In a robot arm's shoulder, this piece carries a gearmotor and moves with it to fit and tension a belt: 9 mm towards the large pulley and 2 mm away. With the origin on the shaft at the gearbox's face and x towards the large pulley, the gearbox has a 38.1 mm pilot and M5 threads at (±23.57, ±23.57); the belt, 20 mm wide, runs with its middle at z = 17.5 and pulls with up to 525 N, and its small pulley's flange starts at z = 5.5. Two fixed M5 clamp screws stand at (-13, ±38) in the working position, an M4 screw at (34.5, 0) draws up a tensioning wedge behind the piece, and the guiding pocket is 6 mm deep; 100 a year are needed.

The small pulley leaves 5.5 mm above the gearbox's face, so the slide is 5 mm thick and its gearbox screws are countersunk. The belt's edge runs at z = 7.5, and a raised 5 mm head would reach z = 10.

The pull acts 17.5 mm from the face: 525 x 0.0175 = 9.2 Nm. Beside the pilot hole about 40 mm of width remains, with a section modulus of 40 x 5² / 6 = 167 mm³. That gives 55 MPa even without help from the gearbox's face, which aluminium 6061-T6 carries easily.

The outline is 92 mm wide at the clamps, outside the belt, and narrows to a 24 mm tongue for the wedge's screw, whose head lies between the belt's two runs. The clamp slots have 11 mm of travel, the sum of both movements.

It is a flat profile, so it is cut by laser; the screw holes are then drilled and countersunk in a jig. A 38.3 mm hole centres the gearbox.

CAD program (build123d, mm):

```python
"""Shoulder slide."""

import math
from collections import namedtuple
from build123d import *

Motor = namedtuple("Motor", "side length gear barrel pilot shaft key reach thread circle first")
SHOULDER_MOTOR = Motor(57, 76, 70, 0, 38.1, 14, 5, 30, 5, 47.14 * math.sqrt(2), 45)  # NEMA 23
Tooth = namedtuple("Tooth", "name pitch cord groove depth back")  # cord: from the pulley's tips out to the pitch line
GT5 = Tooth("5GT", 5, 0.57, 3.2, 2, 1.9)  # works at up to 28 N a mm of width
Stage = namedtuple("Stage", "tooth width small large centres length")
SHOULDER_STAGE = Stage(GT5, 20, 18, 60, 104.6, 415)
Slide = namedtuple("Slide", "thick edge clamps span slack take_up")
SHOULDER_SLIDE = Slide(5, ((-31, 46), (-5, 46), (18, 31), (31, 31), (31, 12), (44, 12)), (-13,), 38, 9, 2)
SLIDE_CORNER = 2
WEDGE_THIN = 12
WEDGE_GAP = 12
CLEARANCE = {3: 3.4, 4: 4.5, 5: 5.5, 6: 6.6}
CAP_HEAD = {3: 5.5, 4: 7, 5: 8.5, 6: 10}  # ISO 4762
Washer = namedtuple("Washer", "bore outside thick")
WASHERS = {3: Washer(3.2, 7, 0.5), 4: Washer(4.3, 9, 0.8), 5: Washer(5.3, 10, 1), 6: Washer(6.4, 12, 1.6)}  # ISO 7089
BLOCK_HALF = 34
SLIDE_FLOOR = 4
FLIP_Y = Rot(0, 180, 0)
SHOULDER_SLIDE_AT = FLIP_Y * Pos(0, -SHOULDER_STAGE.centres, BLOCK_HALF + SLIDE_FLOOR) * Rot(0, 0, 90)
SHOULDER_MOTOR_AT = SHOULDER_SLIDE_AT * Rot(0, 0, 90)
SHOULDER_WEDGE_AT = SHOULDER_SLIDE_AT * Pos((SHOULDER_MOTOR.side + WEDGE_THIN) / 2, 0, -WEDGE_GAP)
Screws = namedtuple("Screws", "standard d length grip places")


def on(z, spots, side=Pos()):
    return [Pos(x, y, z) * side for x, y in spots]


def ring(d, count, start=0):
    return [(d / 2 * math.cos(a), d / 2 * math.sin(a)) for a in (math.radians(start + 360 * k / count) for k in range(count))]


def grid(xs, ys):
    return [(x, y) for x in xs for y in ys]


def both(size):
    return (-size, size)


def head_d(standard, d):
    return {"ISO4762": CAP_HEAD.get(d), "ISO7380": 1.9 * d, "ISO10642": 2.24 * d, "ISO4026": d}[standard]


def face_spots(motor):
    return ring(motor.circle, 4, motor.first)


def face_screws(motor, at, standard, length, grip):
    return Screws(standard, motor.thread, length, grip, [at * p for p in on(grip, face_spots(motor))])


def clamp_screws(slide, at, d, length, floor=0):
    """On washers in the slots of a slide, and through a floor under it."""
    seat = slide.thick + WASHERS[d].thick
    return Screws("ISO4762", d, length, seat + floor, [at * p for p in on(seat, grid(slide.clamps, both(slide.span)))])


def wedge_screw(at, slide):
    return Screws("ISO4762", 4, 30, WEDGE_GAP + slide.thick, [at * Pos(0, 0, WEDGE_GAP + slide.thick)])


SHOULDER_MOTOR_SCREWS = face_screws(SHOULDER_MOTOR, SHOULDER_MOTOR_AT, "ISO10642", 12, SHOULDER_SLIDE.thick)
SHOULDER_CLAMP_SCREWS = clamp_screws(SHOULDER_SLIDE, SHOULDER_SLIDE_AT, 5, 20, SLIDE_FLOOR)
SHOULDER_WEDGE_SCREWS = wedge_screw(SHOULDER_WEDGE_AT, SHOULDER_SLIDE)
CUT = Mode.SUBTRACT
UPRIGHT = (Align.CENTER, Align.CENTER, Align.MIN)


def bore(places, d, z0, z1, mode=CUT):
    """A round hole (or boss) along the z of each place."""
    with Locations(*[p * Pos(0, 0, z0) for p in places]):
        Cylinder(d / 2, z1 - z0, align=UPRIGHT, mode=mode)


def turned(profile, place=Pos(), mode=Mode.ADD):
    """A body of revolution from (radius, z) corners, about the z of a place."""
    with BuildSketch(Plane(place * Rot(90, 0, 0))) as section:
        Polygon(*profile, align=None)
    revolve(section.sketch, Axis(place), mode=mode)


def screw_holes(screws, room=0, frame=Pos(), series=CLEARANCE):
    """Clearance holes, with room for the heads above them."""
    places, head = [frame * p for p in screws.places], head_d(screws.standard, screws.d)
    bore(places, series[screws.d], -screws.grip - 0.5, 0.5)
    if screws.standard == "ISO10642":
        for place in places:
            turned([(0, -head / 2), (head / 2, 0), (head / 2, 1), (0, 1)], place, CUT)
    elif room:
        bore(places, head + 0.8, 0, room)


def mirrored(half):
    """The corners of an outline that is symmetric about x, counter-clockwise from those of its +y half."""
    return [*((x, -y) for x, y in half), *reversed(half)]


def motor_slide(slide, at, motor, clamps, *screws):
    """A plate on a gearbox's pilot, with slots for its clamp screws and holes for the other screws."""
    middles = [x + (slide.take_up - slide.slack) / 2 for x in slide.clamps]
    with BuildPart() as plate:
        with BuildSketch() as blank:
            Polygon(*mirrored(slide.edge), align=None)
            fillet(blank.vertices(), SLIDE_CORNER)
            Circle(motor.pilot / 2 + 0.1, mode=CUT)
            with Locations(*grid(middles, both(slide.span))):
                SlotCenterToCenter(slide.slack + slide.take_up, CLEARANCE[clamps.d], mode=CUT)
        extrude(amount=slide.thick)
        for some in screws:
            screw_holes(some, frame=at.inverse())
    return plate.part


result = motor_slide(SHOULDER_SLIDE, SHOULDER_SLIDE_AT, SHOULDER_MOTOR, SHOULDER_CLAMP_SCREWS, SHOULDER_MOTOR_SCREWS, SHOULDER_WEDGE_SCREWS)
```
